The rear of a motor housing is closed by a flat cover, and the joint must keep out dust and splashes to IP54. Positions are from the shaft axis, y sideways and z up.

- Housing face: y ±67.3, z −67.3 to 70.5. Its corners are cut away beyond y 42.1 with z 42.1, and beyond y 51.6 with z 27.6.
- Opening: 112 mm circle, with bays reaching 62.5 mm in all four directions, 54 mm wide at top and bottom and 48 mm at the sides.
- Four metal lands, beyond y 31 with z 52.5, carry the cover and its screws. The rest of the face lies 1.0 mm lower.
- Nothing may creep onto the lands, which carry the earth.
- Metal up to about 110 °C. 3,000 a year.

The lands fix the closed gap at 1.0 mm, so the only question is how much softer material to put in it. I take closed-cell EPDM foam 1.5 mm thick. It is squeezed by a third, which takes up paint and unevenness without holding the cover off its lands.

The seal passes inside all four lands in one unbroken ring, so it needs no screw holes and no screw can leak past it. It stays 0.2 mm clear of each land, to keep foam off the bare metal. Elsewhere it follows the housing's outline and opening, and it is nowhere narrower than about 3.5 mm.

The outline has many corners but only one thickness, which suits a steel-rule die.

The model, in CadQuery:

```python
"""Cover gasket, drawn flat about the shaft axis: x here is the brief's y (sideways), y is its z (up), and the thickness runs along z."""

import math
import cadquery as cq

DRAFT = 1.5
GASKET_T = 1.5
GASKET_PLAY = 0.2
FRAME = 141
NOTCH, NOTCH_R, EDGE_R = 44.5, 13, 1.5
HOUSING_L, HOUSING_PLATE, SIDE_DRAFT = 98, 6, 2
FLUTE_Y, FLUTE_Z, FLUTE_R = 54, 30, 8
LOBE_W = 54
SIDE_LOBE_W = 48
LOBE_R = 4
REAR_ROOM_D = 112
REAR_LOBE = 62.5
COVER_LAND = (31, 52.5)  # beyond this corner each post seats the cover


def tan(degrees):
    return math.tan(math.radians(degrees))


def fluted_outline(depth, top=FRAME / 2):
    """The housing's outline at a depth behind its plate: each corner has a second flute, for a screw."""
    side, inward = FRAME / 2 - depth * tan(SIDE_DRAFT), depth * tan(DRAFT)
    shape = cq.Workplane("XY").center(0, (top - side) / 2).rect(2 * side, top + side).extrude(GASKET_T)
    for y, z, radius in ((NOTCH, NOTCH, NOTCH_R), (FLUTE_Y, FLUTE_Z, FLUTE_R)):
        flutes = (
            cq.Workplane("XY")
            .rarray(2 * (y - inward) + FRAME, 2 * (z - inward) + FRAME, 2, 2)
            .rect(FRAME, FRAME)
            .extrude(GASKET_T)
            .edges("|Z")
            .fillet(radius + inward)
        )
        shape = shape.cut(flutes)

    def is_sharp(edge):
        x, y = edge.Center().x, edge.Center().y
        ridge = abs(abs(x) - FLUTE_Y + inward) < 0.01 and abs(y) > FLUTE_Z + FLUTE_R + 1
        return ridge or abs(x) > side - 0.01 or not -side + 0.01 < y < top - 0.01

    return shape.edges("|Z").filter(is_sharp).fillet(EDGE_R)


def room_outline(diameter, lobe):
    """A round room with four lobes, which leave even walls and a post in each corner."""
    return (
        cq.Workplane("XY")
        .circle(diameter / 2)
        .extrude(GASKET_T)
        .union(cq.Workplane("XY").rect(LOBE_W, 2 * lobe).extrude(GASKET_T))
        .union(cq.Workplane("XY").rect(2 * lobe, SIDE_LOBE_W).extrude(GASKET_T))
        .edges("|Z")
        .fillet(LOBE_R)
    )


def cover_relief(play=0.0):
    """The cross between the four lands, in which the cover's gasket lies."""
    return (
        cq.Workplane("XY")
        .rect(2 * (COVER_LAND[0] - play), 2 * FRAME)
        .extrude(GASKET_T)
        .union(cq.Workplane("XY").rect(2 * FRAME, 2 * (COVER_LAND[1] - play)).extrude(GASKET_T))
    )


gasket = (
    fluted_outline(HOUSING_L - HOUSING_PLATE)
    .intersect(cover_relief(GASKET_PLAY))
    .cut(room_outline(REAR_ROOM_D, REAR_LOBE))
)

result = gasket
```
